Background: in a bag gripper, a small slide moves a wide, thin jaw plate. This bar joins the two.

Seen from the front, x from the middle, heights from the wrist pivots:
- Slide's head behind: 81 mm wide, from −163 to −127, with M5 threads at x = 0, ±22, height −136, and a 4 mm dowel hole at (34, −152).
- Jaw plate in front: 250 mm wide, top edge at −170, with 5.5 mm holes at x = 0, ±89, height −180. A 4 mm strip over it reaches down to −189.
- The plate is exchanged often. The bar comes off rarely, but must return to the same place, and its dowel must be removable.
- The jaw's moment, up to 30 N m, passes through the bar into the head.
- It moves with the jaw, so weight counts.
- 120 a year.

The plate needs 250 mm of support low down, and the head offers 81 mm higher up. So the bar is a low strip from −189 to −156 with a raised middle, 81 mm wide, up to −128. Cutting the shoulders away saves weight. Inner corners have a 6.5 mm radius for the cutter.

It is 10 mm thick, in milled 6061. Across the three sunk screw heads (81 − 3 × 10) × 10² / 6 = 850 mm³ remain, so 30 N m gives 35 MPa. The heads lie below the surface.

Three M5 threads go through the bar at −180 for the plate's screws, so changing a plate leaves the bar in place.

One 4 mm dowel from the back, together with the screws, returns the bar to its position, within the screws' clearance. Behind it a 3.3 mm hole runs to the front: a punch can drive the dowel out, but the dowel cannot escape that way.

The model, in CadQuery:

```python
"""Crossbar. y is the height from the wrist pivots; z = 0 lies on the slide's head."""

import cadquery as cq

CLEAR = {3: 3.4, 4: 4.5, 5: 5.5, 6: 6.6, 8: 9, 10: 11, 12: 13.5}
COUNTERBORE = {3: (6.5, 3.5), 4: (8, 4.5), 5: (10, 5.5), 6: (11, 6.5)}
REAM_STOCK = 0.2
SMALL_DOWEL_DEEP = 5.5
BAR_T = 10
BAR_HALF = 125
BAR_TOP = -156
BAR_BOTTOM = -189
BAR_RISE = -128
BAR_SCREWS, BAR_DOWEL, PUNCH_HOLE = [(x, -136) for x in (-22, 0, 22)], (34, -152), 3.3  # a punch reaches the dowel through a hole too small to let it out
STRIP_SCREWS = [(x, -180) for x in (-89, 0, 89)]
HEAD_W = 81


def reamed(body, point, d, deep):
    """A blind dowel hole, drilled a little deeper than the reamer goes."""
    return (
        body.copyWorkplane(cq.Workplane("XY"))
        .pushPoints([point]).circle(d / 2).cutBlind(deep)
        .pushPoints([point]).circle((d - REAM_STOCK) / 2).cutBlind(deep + 0.6)
    )


right = [(BAR_HALF, BAR_BOTTOM), (BAR_HALF, BAR_TOP), (HEAD_W / 2, BAR_TOP), (HEAD_W / 2, BAR_RISE)]
bar = (
    cq.Workplane("XY")
    .polyline(right + [(-x, y) for x, y in reversed(right)])
    .close()
    .extrude(BAR_T)
    .edges("|Z")
    .edges(cq.selectors.BoxSelector((-HEAD_W / 2 - 1, BAR_TOP - 1, -1), (HEAD_W / 2 + 1, BAR_TOP + 1, BAR_T + 1)))
    .fillet(6.5)
)
bar = (
    bar.copyWorkplane(cq.Workplane("XY", origin=(0, 0, BAR_T)))
    .pushPoints(BAR_SCREWS)
    .cboreHole(CLEAR[5], *COUNTERBORE[5])
)
bar = reamed(bar, BAR_DOWEL, 4, SMALL_DOWEL_DEEP)
bar = bar.pushPoints([BAR_DOWEL]).circle(PUNCH_HOLE / 2).cutBlind(BAR_T)
bar = bar.pushPoints(STRIP_SCREWS).circle(5 / 2).cutBlind(BAR_T)

result = bar
```
